This is the front shell of a two-handed drone remote. The datum is the middle of the remote on the seam with the back shell, whose rim is 148 × 72 mm; x runs right, y away from the user. The face may rise 12 mm. Thumb sticks pivot at (±51.4, -3), 3.7 mm above the seam, and tilt 22° under domes of 11.5 mm radius. Keys 10.4 mm across sit at (±61.3, 20.5), (±29.8, 9.9) and (±24.8, -5.9), and one of 13.4 mm at (0, -7). Their flanges are 2 mm wider, with tops 8.4 mm above the seam, and need 0.25 mm of float. Screws of 1.7 mm come from behind at (±66, -18) and (±68, 12). A pull-out phone jaw replaces the lower edge, below a line from (80, -24.4) over (48.7, -29.6) to (36, -18.6) and straight across. The jaw clamps a phone against the shell's lower edge. It runs on a slide with two arms 12.8 mm wide at x = ±32.6, their tops 3.2 mm below the seam; over each arm stands a post of the jaw, 9.2 mm wide, whose pad reaches y = -22.1. Two shoulder keys 16.8 mm long sit in the far edge at (±60.8, 33.55), along its 13.4° slope, from 1.4 mm below the seam to 7 mm above it. They rock on upright trunnions 1.6 mm across, 2 mm inside the edge. Four lamps show through the face at x = 16.2, 21.3, 26.4 and 31.5, y = 19.9. We build 50,000 a year.

The shell has to locate many moving parts from one face, which suits a single ABS moulding with 1.5 mm walls, thinned to 1.1 mm where the panel along the far edge is sunk 0.4 mm into the face.

Round each stick the face sinks into a dish 1.8 mm deep, with a window 21.6 mm wide. The dome is wider than the window at its base, so it can't come out, and with the stick upright it covers the opening except at the corners. Each key in the face has a round hole with a collar behind it. The collar ends 8.65 mm above the seam, which gives the flange its 0.25 mm of float and traps the key.

The lower edge is cut back along the jaw's line. A rebate there lets the jaw's panel lie over the shell, so the panel's seam has a wall behind it. Two ledges at the foot of that edge support the phone, and four short shoes hold the jaw's slide down. Four bosses take the screws. Pilot holes only as deep as the screws need, 5.6 mm, would leave solid stubs 3.8 mm thick and 5.1 mm long behind the 1.5 mm face, and these would show on it as sink marks. So the holes go 10.7 mm deep, to the inside of the face, and the bosses' walls are 1.2 mm thick at most, thinner than the face. Holes, collars and bosses all lie along the mould's pull.

The model, in build123d:

```python
"""Remote front. The datum on the seam lies at z = 22 here."""

import math
from functools import cache
from build123d import *

WALL = 1.2
RIB = 1.0
DRAFT = 1
PIN_DRAFT = 0.6
SHUT_OFF = 3  # where cavity and core close on each other
PLAY = 0.1
LEAD_IN = 0.3  # chamfer of pins and sockets that meet out of sight
SMALL, LARGE = 1.4, 1.7  # thread-forming screws
PILOT = {SMALL: 1.1, LARGE: 1.35}
BOSS_D = {SMALL: 3.2, LARGE: 3.6}
REMOTE_PLAN = [(0, -36.1, 300), (46, -33.9, 90), (70.3, -27.8, 5), (75.2, 2, 190), (73.2, 30.6, 4), (50.5, 36, 4), (45.8, 34.2, 4), (0, 35.9, 500)]
REMOTE_SEAM, REMOTE_FACE, REMOTE_WALL = 22, 34, 1.5
PANEL_STEP = 0.4
PANEL_SIDE, PANEL_KNEE, PANEL_CORNER, PANEL_GAP = (80, -24.4), (48.7, -29.6), (36, -18.6), 0.25
UPPER_PANEL = [(0, 17), (38.5, 17), (49.5, 29.6), (80, 26.3), (80, 42), (0, 42)]
STICK = (51.4, -3)
STICK_WELL_D = 34
STICK_DISH = 1.8
STICK_WINDOW = (10.8, 7)
KEYS = [(61.3, 20.5), (29.8, 9.9), (24.8, -5.9)]
KEY_D = 10.4
POWER_KEY = (0, -7)
POWER_KEY_D = 13.4
KEY_FLANGE_Z, KEY_FLOAT = 30.4, 0.25  # the float keeps a long key off its switch
SHOULDER_LINE = ((60.8, 33.55), -13.4)
SHOULDER_KEY_L = 16.8
SHOULDER_KEY_Z = (-1.4, 7)
ROCKER_Y = -2
ROCKER_PIN = (1.6, 1.8)
REMOTE_LAMPS, REMOTE_LAMP_Y = (16.2, 21.3, 26.4, 31.5), 19.9
REMOTE_SCREWS = [(66, -18), (68, 12)]
CLAMP_X = 32.6
CLAMP_PLAY = 0.2
SLIDE_HALF = 6.4
SLIDE_Z = (9.8, 18.8)
LEDGE_X = (41, 56)
JAW_Y = -23.2
JAW_HALF = 4.6
SKIRT_FOOT = 4
SKIRT_INSET = 1.85
CLAMP_PAD_T = 1


def outline(corners, inset=0.0):
    """A closed wire through corners (x, y, radius), moved inward by inset."""
    points = [Vector(c[0], c[1]) for c in corners]
    way = math.copysign(1, sum(a.cross(b).Z for a, b in zip(points, points[1:] + points[:1])))
    turns = []
    for k, corner in enumerate(corners):
        a, b = (points[k] - points[k - 1]).normalized(), (points[(k + 1) % len(points)] - points[k]).normalized()
        turn = math.atan2(a.cross(b).Z, a.dot(b))
        at = points[k] + Vector(-a.Y - b.Y, a.X + b.X) * (way * inset / (1 + a.dot(b)))
        radius = max(corner[2] - inset * math.copysign(1, turn * way), 0.2) if len(corner) > 2 and corner[2] else 0
        reach = radius * math.tan(abs(turn) / 2)
        turns.append((at - a * reach, a, at + b * reach, radius))
    edges = []
    for (start, heading, end, radius), following in zip(turns, turns[1:] + turns[:1]):
        if radius:
            edges.append(Edge.make_tangent_arc(start, heading, end))
        edges.append(Edge.make_line(end, following[0]))
    return Wire(edges)


def whole(half):
    """A symmetric outline from its half at x >= 0."""
    return [*half, *((-c[0], *c[1:]) for c in reversed(half) if c[0])]


def rect(x0, x1, y0, y1, r=0):
    return [(x0, y0, r), (x1, y0, r), (x1, y1, r), (x0, y1, r)]


def centred(x, y, w, h, r=0):
    return rect(x - w / 2, x + w / 2, y - h / 2, y + h / 2, r)


def slope(angle):
    return math.tan(math.radians(angle))


def prism(corners, z0, z1, draft=DRAFT, inset=0.0, edge=0.0, on=Plane.XY):
    """An outline drawn out from z0, where it has its size, to z1, with draft; edge rounds the rim at z1."""
    ends = [Pos(0, 0, z0) * outline(corners, inset), Pos(0, 0, z1) * outline(corners, inset + abs(z1 - z0) * slope(draft))]
    solid = Solid.make_loft(ends, ruled=True) if draft else Solid.extrude(Face(ends[0]), (0, 0, z1 - z0))
    if edge > 0:
        solid = solid.fillet(edge, [e for e in solid.edges() if all(abs(v.Z - z1) < 1e-4 for v in e.vertices())])
    return solid if on is Plane.XY else on.location * solid


def pin(x, y, z0, z1, d, draft=PIN_DRAFT, on=Plane.XY):
    """A round pin or hole, d across at z0 and slimmer toward z1."""
    foot = Plane((x, y, z0), z_dir=(0, 0, z1 - z0))
    solid = Solid.make_cone(d / 2, d / 2 - abs(z1 - z0) * slope(draft), abs(z1 - z0), foot) if draft else Solid.make_cylinder(d / 2, abs(z1 - z0), foot)
    return solid if on is Plane.XY else on.location * solid


def post(x, y, tip, root, d):
    """A boss, d across at its tip and stouter toward its root."""
    return pin(x, y, tip, root, d, -PIN_DRAFT)


def socket(x, y, mouth, floor, d):
    """A hole with a lead-in at its mouth."""
    full = mouth + math.copysign(LEAD_IN, floor - mouth)
    return pin(x, y, mouth, full, d + 2 * LEAD_IN, 45) + pin(x, y, full, floor, d)


def rib(x, y, angle, length, tip, root, t=RIB):
    """A rib that runs from x, y at an angle, t thick at its tip."""
    return Pos(x, y) * Rot(0, 0, angle) * prism(rect(0, length, -t / 2, t / 2), tip, root, -PIN_DRAFT)


def turned(half, inset=0.0):
    """A round body from its outline (r, z), which begins and ends off the axis."""
    section = Face(outline(whole(half), inset)) & Face(outline(rect(0, 200, -200, 200)))
    return Solid.revolve(Plane.XZ * section.faces()[0], 360, Axis.Z)


def pair(*solids):
    """Each feature and its twin on the other side."""
    return [twin for solid in solids for twin in (solid, solid.mirror(Plane.YZ))]


def sides(places):
    return [(side * p[0], *p[1:]) for p in places for side in (-1, 1)]


def pilot(x, y, mouth, way, size, depth):
    """The hole that a screw forms its thread in."""
    return pin(x, y, mouth, mouth + way * depth, PILOT[size], 0)


FACE_KEYS = [*((x, y, KEY_D) for x, y in sides(KEYS)), (*POWER_KEY, POWER_KEY_D)]


def shoulder_places():
    """A frame for each shoulder key, on the seam, with y outward."""
    (x, y), angle = SHOULDER_LINE
    return [Location((side * x, y, REMOTE_SEAM), (0, 0, side * angle)) for side in (-1, 1)]


def shoulder_notches(way, reach=3):
    """The shoulder keys' openings in the front (1) or back (-1) shell."""
    floor = SHOULDER_KEY_Z[way > 0] + way * 0.15
    return [place * prism(rect(-SHOULDER_KEY_L / 2 - 0.25, SHOULDER_KEY_L / 2 + 0.25, -3, reach), floor, -way, -SHUT_OFF) for place in shoulder_places()]


def rocker_seats(way, root):
    """Bosses for the shoulder keys' trunnions in the front (1) or back (-1) shell, and their holes."""
    mouth, (d, long) = SHOULDER_KEY_Z[way > 0] + way * 0.15, ROCKER_PIN
    return zip(*((place * post(0, ROCKER_Y, mouth, root - REMOTE_SEAM, d + 2), place * socket(0, ROCKER_Y, mouth, mouth + way * (long + 0.4), d + 2 * PLAY)) for place in shoulder_places()))


def remote_skin(way, inset=0.0):
    """The outside of the front (1) or back (-1), with the clamp in its place."""
    draft, face = (3, REMOTE_FACE) if way > 0 else (2, 0)
    return prism(whole(REMOTE_PLAN), REMOTE_SEAM - way * inset, face - way * inset, draft, inset - inset * slope(draft), edge=2.8 - inset)


def jaw_room(grown):
    """What the clamp's jaw takes from the front: the lower edge, and a rebate for the panel."""
    knee, corner, under = Vector(PANEL_KNEE), Vector(PANEL_CORNER), REMOTE_FACE - REMOTE_WALL - PANEL_GAP
    edge = prism(whole([(PANEL_SIDE[0], -45), PANEL_SIDE, PANEL_KNEE]), REMOTE_SEAM - 2, REMOTE_FACE + 1, -DRAFT, 0.2 - grown)
    beyond = knee + (knee - corner) / 2
    return edge + prism(whole([(beyond.X, beyond.Y), (*PANEL_CORNER, 1.5)]), under - grown, REMOTE_FACE + 1, -DRAFT, -grown)


def jaw_pocket(grown, foot):
    """For the post of the jaw and its pad."""
    half = JAW_HALF + 0.5
    return prism(rect(CLAMP_X - half, CLAMP_X + half, -40, JAW_Y + CLAMP_PAD_T + 0.3, 0.6), foot, REMOTE_FACE + 1, -PIN_DRAFT, -grown)


@cache
def remote_front_body(inset=0.0):
    dish = turned([(12.6, REMOTE_FACE - STICK_DISH, 3), (STICK_WELL_D / 2, REMOTE_FACE - 0.3), (STICK_WELL_D / 2 + 0.6, REMOTE_FACE + 1)], -inset)
    return remote_skin(1, inset).cut(jaw_room(inset), *pair(Pos(*STICK) * dish, jaw_pocket(inset, SLIDE_Z[1])))


def skirt_room(more=0.0):
    """The room behind the jaw's apron and skirt, less more all round."""
    return prism(whole(REMOTE_PLAN), SKIRT_FOOT - 1, REMOTE_FACE - REMOTE_WALL, PIN_DRAFT, SKIRT_INSET + more, edge=0.75)


ceiling, wall = REMOTE_FACE - REMOTE_WALL, PANEL_KNEE[1]
seats, bores = rocker_seats(1, REMOTE_FACE)
with BuildPart() as part:
    add(remote_front_body())
    add(remote_front_body(REMOTE_WALL), mode=Mode.SUBTRACT)
    add(prism(whole(UPPER_PANEL[1:-1]), REMOTE_FACE - PANEL_STEP, REMOTE_FACE + 1, -30), mode=Mode.SUBTRACT)
    # key collars, screw bosses, trunnion seats and lips
    add([pin(x, y, KEY_FLANGE_Z + KEY_FLOAT, ceiling + 0.3, d + 2.3, 0) for x, y, d in FACE_KEYS])
    add([post(x, y, REMOTE_SEAM - 0.2, ceiling + 0.3, BOSS_D[LARGE]) for x, y in sides(REMOTE_SCREWS)])
    add([seat & remote_skin(1, 0.7) for seat in seats])
    # the pilot holes reach the inside of the face, as solid stubs would leave sink marks on it
    add([pilot(x, y, REMOTE_SEAM - 0.2, 1, LARGE, ceiling - REMOTE_SEAM + 0.2) for x, y in sides(REMOTE_SCREWS)], mode=Mode.SUBTRACT)
    add(pair(rib(16, 34.75, -90, 2.5, REMOTE_SEAM + 0.1, ceiling + 0.3) & remote_front_body(0.7), rib(16, 33.8, -90, 1.5, REMOTE_SEAM - 1.5, REMOTE_SEAM + 0.2)))
    # a ledge for the phone lies inside the back's rim, and two shoes hold each arm of the clamp's slide down
    ledge = [(LEDGE_X[0], wall - 1.8), (LEDGE_X[1], wall - 1.8), (LEDGE_X[1], wall + 2.3), (PANEL_KNEE[0], wall + 1.1), (LEDGE_X[0], wall + 1.1)]
    add(pair(prism(ledge, REMOTE_SEAM, REMOTE_SEAM - WALL, 0) & skirt_room(CLAMP_PLAY)))
    add(pair(*(prism(centred(CLAMP_X + way * (SLIDE_HALF - WALL / 2), wall + 4.3, WALL, 8), REMOTE_SEAM, SLIDE_Z[1] + CLAMP_PLAY, 0) for way in (-1, 1))))
    add([pin(x, y, KEY_FLANGE_Z, REMOTE_FACE + 1, d + 0.3, PIN_DRAFT) for x, y, d in FACE_KEYS], mode=Mode.SUBTRACT)
    add(pair(prism(centred(*STICK, 2 * STICK_WINDOW[0], 2 * STICK_WINDOW[0], STICK_WINDOW[1]), REMOTE_FACE - STICK_DISH - REMOTE_WALL, REMOTE_FACE, -SHUT_OFF)), mode=Mode.SUBTRACT)
    add([*(pin(x, REMOTE_LAMP_Y, REMOTE_FACE, ceiling - 1, 1.6, SHUT_OFF) for x in REMOTE_LAMPS), *shoulder_notches(1), *bores], mode=Mode.SUBTRACT)

result = part.part
```
